- The job: pass a spring's force to a sliding rod, stop the rod at both ends of its stroke, and carry a magnet for outside switches.
- Datum: the spring's upper end, z = 0. The spring is 17 mm outside and pushes with 100 to 130 N.
- Two rod halves of 10 mm clamp this part between z = 0 and 4.5 with 1.7 kN. A 6.97 mm pilot runs through.
- Closed, the top face meets a cover. Open, the face at z = 0 lands on a sleeve 12.6 mm outside and 10.5 mm inside, with up to 300 N.
- It all moves in a 25 mm bore.
- Ring magnet, 24 x 20 x 3 mm: its middle must lie at z = -9, round the spring.
- Yearly need: 1,000.

The magnet has to sit beside the spring, so the collar becomes a cup turned over the spring's end. The cup is 17.6 mm inside and 11 mm deep. Its skirt is 19.8 mm outside, which leaves 1.1 mm of wall and 0.1 mm all round for glue under the magnet. The upper part, 24.5 mm across, reaches down to z = -7.5, and the magnet's top face rests against that shoulder.

Aluminium 6061-T6 doesn't draw the field away from the switches as a magnetic steel cup would. It is also strong enough: between the chamfers of bore and rod about 23 mm² carries the clamp's 1.7 kN and the 300 N push at under 90 MPa.

The web is 4.5 mm thick. The sleeve lands close outside the rod's edge, so 300 N hardly bends it. Cup, magnet seat and reamed 7 mm bore are cut in one holding, which keeps the magnet from rubbing in the 25 mm bore.

The model, in CadQuery:

```python
"""Spring collar. A cup over the spring's end. Its skirt carries the magnet for the outside switches."""

import cadquery as cq

LEAD_IN = 0.3
RAIL_Z = 19.5
RAIL_H = 13
BODY_H = 60
BORE_D, BORE_DEPTH = 25, 33
SPIGOT_H = 1.5
PILOT_BORE = 7
SPRING_D = 17
SPRING_FITTED = 26
COLLAR_D, COLLAR_CUP_D, COLLAR_CUP_DEPTH = BORE_D - 0.5, SPRING_D + 0.6, 11
MAGNET_BORE = 20
GLUE_PLAY = 0.2
MAGNET_DROP = 7.5  # from the spring's end down to the magnet's top face
SLEEVE_FLANGE = 1
BODY_Z = RAIL_Z + RAIL_H
COVER_Z = BODY_Z + BODY_H
FLOOR_Z = COVER_Z - BORE_DEPTH
SPRING_Z = FLOOR_Z + SLEEVE_FLANGE
COLLAR_Z = SPRING_Z + SPRING_FITTED
PUSH_ROD_Z = COVER_Z - SPIGOT_H
COLLAR_H = PUSH_ROD_Z - COLLAR_Z

cup_end = cq.Workplane("XY", origin=(0, 0, -COLLAR_CUP_DEPTH))
skirt = cup_end.circle((MAGNET_BORE - GLUE_PLAY) / 2).extrude(COLLAR_CUP_DEPTH)
cup = cup_end.circle(COLLAR_CUP_D / 2).extrude(COLLAR_CUP_DEPTH, combine=False)

collar = (
    cq.Workplane("XY", origin=(0, 0, -MAGNET_DROP))
    .circle(COLLAR_D / 2)
    .extrude(MAGNET_DROP + COLLAR_H)
    .union(skirt)
    .cut(cup)
)
collar = collar.faces("<Z or >Z").edges().chamfer(LEAD_IN)
collar = collar.faces(">Z").workplane().hole(PILOT_BORE)
collar = collar.edges("%CIRCLE").edges(cq.selectors.RadiusNthSelector(0)).chamfer(LEAD_IN)

result = collar
```
